- Fixed half of a non-magnetic piezo slide; vacuum, 1.4 to 400 K, baked at 80 °C; 300 a year.
- Datum: centre of underside; x travel, z up.
- Cold plate: captive M1.6 screws at (±10.5, ±8.5), 4 long, 1.4 threaded, 1.95 heads, entering 1.3.
- Slider, ±4 travel: keel 8.8 wide, tapering at 60° from z 4.1 to 1.5; lip beyond y 10.4, above z 3.1, relieved to y 11.8 and z 6 round the sensor plate; plate above z 7.9.
- Four 3×3×1.2 drive stacks, faces 0.3 off the tapers, at x ±4, z 2.66; 20 N each.
- Spring feet: 4 wide, to y ±9.1, on z 4; M1.6×4 cap screws from below at y ±7.5; 18 N.
- Central 2 mm stop pin, top z 2.3, head 3.25×0.7; 50 N.
- 2 mm half balls, tops z 7.89: (±7.2, −11.1), (±7.2, 8.7).
- Front socket block: x ≥ −0.9, z 1.6–5.6, 1.6 deep.
- Three knurled 0.55×3 press pins from below, z 0.4–3.4: two key the socket block at (−0.1, −11.7) and (10.3, −11.7); one at (3.3, −7.4) takes the body's earth wire, as the stacks run at 200 V.
- Sensor plate 11×3×0.5, upright at y 10.1, z 2.8, x −4 to 7, leads at x 6.5; wires join sockets, sensor, stacks.

The base must hold four stacks true to a sliding keel in a body that is non-magnetic and shrinks little. I mill it from titanium grade 2.

The channel is 9.4 mm wide with 60° walls and a floor at 1.2 mm, which leaves 0.3 mm round the keel. It has one section throughout, so wire erosion can cut it. The stack seats open upward and are sunk from above in one set-up. A 3.1 mm nest, 0.2 mm deep, locates each stack and leaves 0.04 mm for glue.

Each mounting hole has a tapped web from 1.5 to 2.7 mm. It keeps the screw captive, then seats its head, so a 4 mm screw enters the cold plate by 1.3 mm.

Pockets at 4 mm seat the spring's feet. A lower bay and a trench under the keel take the wires. The shoulders stop at 7.2 mm, 0.7 mm under the slider's plate, and hold the half balls in shallow seats.

The model, in build123d:

```python
"""Base."""

from math import cos, radians, sin, tan
from build123d import *

SIDE, HEIGHT, CORNER_R = 25, 9.5, 1.5
HALF = SIDE / 2
VEE = 60  # slope of the channel's lower walls
POCKET_R = 1.25  # corners of the inner pockets
M1_6 = (1.6, 0.35)
BOND = 0.04  # glue line under the stacks
SHOULDER_Z, SHOULDER_R, BASE_CHAMFER = 7.2, 0.4, 0.1
CHANNEL_W, KNEE_Z, FLOOR_Z = 9.4, 4, 1.2
LEDGE_Y, LEDGE_Z = 10.1, 2.8
MOUNT_X, MOUNT_Y, MOUNT_D = 10.5, 8.5, 2.1
MOUNT_THREAD_Z, MOUNT_SEAT_Z = 1.5, 2.7  # a tapped web deep in each hole seats its screw's head and keeps it captive
RUBY_X = 7.2
RUBY_INSET = 1.4
RUBY_SEAT_D = 2.05
RUBY_SEAT_DEPTH = 0.5
EPOXY_HOLE_D, EPOXY_HOLE_DEPTH = 1.5, 2.2  # feeds and vents the insulator's bond
WELL_Z, BAY_Z, TRENCH_Z = 4, 2.2, 0.5  # floors of the pockets, which open under the carriage
WELLS = [(-3.2, -9.4, 3.2, 9.4), (-3.2, -9.4, 8.6, -3)]  # x0, y0, x1, y1; they seat the spring
BAY, TRENCH = (2.2, -9.4, 8.6, -6.7), (5.9, -9.4, 8.6, 7.2)  # room for the wires
LEAD_HOLE_D, LEAD_HOLE_X, LEAD_HOLE_DEPTH = MOUNT_D, 7, 6.6  # from the trench to the sensor track
SCREW_Y, SCREW_CLEAR, SCREW_BORE_D, SCREW_SEAT_Z = 7.5, 1.8, 3.3, 1.8
PLUG_HOLE = SCREW_BORE_D
PLUG_SEAT_Z = 0.8
STOP_HOLE = RUBY_SEAT_D
MOUNTS = [(i * MOUNT_X, j * MOUNT_Y) for i in (-1, 1) for j in (-1, 1)]
RUBIES = [(i * RUBY_X, y) for y in (RUBY_INSET - HALF, LEDGE_Y - RUBY_INSET) for i in (-1, 1)]
EPOXY_HOLE = (0, RUBY_INSET - HALF)
SCREWS = [(0, -SCREW_Y), (0, SCREW_Y)]
INSULATOR_X, INSULATOR_Z, INSULATOR_H, INSULATOR_R = -0.9, 3.6, 4, 0.6
INSULATOR_T = 1.6
PIN_HOLE = 0.5
KEY_X, EARTH_POST = (-0.1, 10.3), (3.3, -7.4)
TAIL_ROOM, TAIL_ROOM_DEPTH, TAIL_ROOM_R = (-0.2, 2.2, 10.2, 5.6), 2.6, 0.85  # x0, z0, x1, z1
PASSAGE, PASSAGE_DEPTH = (1.8, TAIL_ROOM[1], 8.4, TAIL_ROOM[3]), 4.2  # from the wired cups into the bay
PINS = [*[(x, INSULATOR_T / 2 - HALF) for x in KEY_X], EARTH_POST]
INSULATOR_POCKET = (INSULATOR_X, INSULATOR_Z - INSULATOR_H / 2, HALF + CORNER_R, INSULATOR_Z + INSULATOR_H / 2)
STACK_W, STACK_T, STACK_X, BAND = 3, 1.2, 4, 1.55  # BAND: from the knee down the slope to their middles
SEAT_L, SEAT_Y = 13, (2.6, 6)  # room round the stacks of one wall
NEST_L, NEST_DEPTH = 3.1, 0.2  # a nest locates each stack by its alumina foot
SEAT_Z = KNEE_Z - (BAND + STACK_W / 2) * sin(radians(VEE)) - STACK_T * cos(radians(VEE))
TRACK_H = 3
TRACK_Z = LEDGE_Z + TRACK_H / 2


def vee_section(inset, top):
    """Corners (y, z) of the channel, or of the keel that lies an inset within it."""
    wall, floor = CHANNEL_W / 2 - inset, FLOOR_Z + inset
    knee = KNEE_Z + inset * tan(radians(90 - VEE) / 2)
    toe = wall - (knee - floor) / tan(radians(VEE))
    return [(-wall, top), (-wall, knee), (-toe, floor), (toe, floor), (wall, knee), (wall, top)]


def seat_section(depth):
    """Corners (y, z) of a pocket that lies a depth behind the far slope and is open upward."""
    inner, outer = SEAT_Y
    toe = CHANNEL_W / 2 + depth / sin(radians(VEE)) - (KNEE_Z - SEAT_Z) / tan(radians(VEE))
    return [(inner, HEIGHT), (inner, SEAT_Z), (toe, SEAT_Z), (outer, SEAT_Z + (outer - toe) * tan(radians(VEE))), (outer, HEIGHT)]


def mirrored(corners):
    """The other half of a symmetric outline."""
    return [(-y, *rest) for y, *rest in reversed(corners)]


def rounded(boxes, radius):
    """Outline of pockets that are given as (x0, y0, x1, y1)."""
    with BuildSketch(mode=Mode.PRIVATE) as outline:
        for x0, y0, x1, y1 in boxes:
            with Locations(((x0 + x1) / 2, (y0 + y1) / 2)):
                RectangleRounded(x1 - x0, y1 - y0, radius)
    return outline.sketch


with BuildPart() as base:
    with BuildSketch():
        RectangleRounded(SIDE, SIDE, CORNER_R)
    extrude(amount=SHOULDER_Z)
    chamfer(base.edges().filter_by(Plane.XY), BASE_CHAMFER)
    with BuildSketch(Plane.YZ):  # channel and ledge
        Polygon(*vee_section(0, HEIGHT), align=None)
        with Locations((LEDGE_Y, LEDGE_Z)):
            Rectangle(HALF, HEIGHT, align=Align.MIN)
    extrude(amount=HALF, both=True, mode=Mode.SUBTRACT)
    rims = base.edges().filter_by(Axis.X).group_by(Axis.Z)[-1]
    fillet(rims.sort_by(lambda edge: abs(edge.center().Y))[:2], SHOULDER_R)
    nest = STACK_T + BOND
    for x, length, depth in ((0, SEAT_L, nest - NEST_DEPTH), (-STACK_X, NEST_L, nest), (STACK_X, NEST_L, nest)):
        with BuildSketch(Plane.YZ.offset(x)):  # seats of the stacks
            Polygon(*seat_section(depth), align=None)
            Polygon(*mirrored(seat_section(depth)), align=None)
        extrude(amount=length / 2, both=True, mode=Mode.SUBTRACT)
    for boxes, floor in ((WELLS, WELL_Z), ([BAY], BAY_Z), ([TRENCH], TRENCH_Z)):
        with BuildSketch(Plane.XY.offset(floor)):
            add(rounded(boxes, POCKET_R))
        extrude(amount=HEIGHT, mode=Mode.SUBTRACT)
    for box, radius, depth in ((INSULATOR_POCKET, INSULATOR_R, INSULATOR_T), (TAIL_ROOM, TAIL_ROOM_R, TAIL_ROOM_DEPTH),
                               (PASSAGE, TAIL_ROOM_R, PASSAGE_DEPTH)):
        with BuildSketch(Plane.XZ.offset(HALF)):
            add(rounded([box], radius))
        extrude(amount=-depth, mode=Mode.SUBTRACT)
    with Locations(Location((LEAD_HOLE_X, HALF, TRACK_Z), (-90, 0, 0))):
        Hole(LEAD_HOLE_D / 2, LEAD_HOLE_DEPTH)
    with Locations(Plane.XY.offset(SHOULDER_Z)):
        with Locations(*MOUNTS):
            CounterBoreHole(M1_6[0] / 2, MOUNT_D / 2, SHOULDER_Z - MOUNT_SEAT_Z)
        with Locations(*RUBIES):
            Hole(RUBY_SEAT_D / 2, RUBY_SEAT_DEPTH)
        with Locations(EPOXY_HOLE):
            Hole(EPOXY_HOLE_D / 2, EPOXY_HOLE_DEPTH)
    with Locations(*MOUNTS):
        Hole(SCREW_CLEAR / 2, MOUNT_THREAD_Z)
    with Locations(*PINS):
        Hole(PIN_HOLE / 2, BAY_Z)
    with Locations(Rot(180, 0, 0)):
        CounterBoreHole(STOP_HOLE / 2, PLUG_HOLE / 2, PLUG_SEAT_Z)
        with Locations(*SCREWS):
            CounterBoreHole(SCREW_CLEAR / 2, SCREW_BORE_D / 2, SCREW_SEAT_Z)

result = base.part
```
